A lift arm 15 mm thick swings through 35° on a 24.9 mm stainless pin, between two steel plates 22 mm apart. The arm has a bored seat of 32 mm, and one of these bushes goes in from each side to carry the pin and keep the arm off the plates. The pair bears up to 12 kN across the pin and 2 kN sideways. Movement is slow and occasional, under silty water with no sure supply of grease. With two arms on each machine, 160 bushes are needed a year.

Slow swinging under load with water for a lubricant suits phosphor bronze, which runs on stainless steel without seizing and does not rust.

Each bush has a 7 mm sleeve and a 3 mm flange. Two sleeves take up 14 of the arm's 15 mm, so they never meet before both flanges are seated. The flanges bring the arm to 21 mm, and the 22 mm gap leaves 1 mm of play.

The pair bears on the pin over about 19 mm of length, so 12 kN gives 12,000 / (25 × 19) = 25 MPa. The 42 mm flange spreads the side push to under 3 MPa on the plate.

The sleeve is turned 0.05 mm over the seat's size and pressed in. A 0.5 mm chamfer leads it in, and another eases the pin's way into the 25 mm bore. Outside and bore are cut in one chucking, so they are concentric; the flange is faced afterwards.

CAD program (CadQuery, mm):

```python
"""Arm bush."""

import cadquery as cq

PIN_D = 25
BUSH_D = 32
BUSH_FLANGE = (42, 3)

BUSH_PRESS, BUSH_L = 0.05, 7


def make_arm_bush():
    r, flange, t = BUSH_D / 2 + BUSH_PRESS / 2, BUSH_FLANGE[0] / 2, BUSH_FLANGE[1]
    return (
        cq.Workplane("XZ")
        .polyline([
            (PIN_D / 2, -BUSH_L),
            (r - 0.5, -BUSH_L),
            (r, 0.5 - BUSH_L),
            (r, 0),
            (flange, 0),
            (flange, t),
            (PIN_D / 2 + 0.5, t),
            (PIN_D / 2, t - 0.5),
        ])
        .close()
        .revolve(360, (0, 0, 0), (0, 1, 0))
    )


result = make_arm_bush()
```
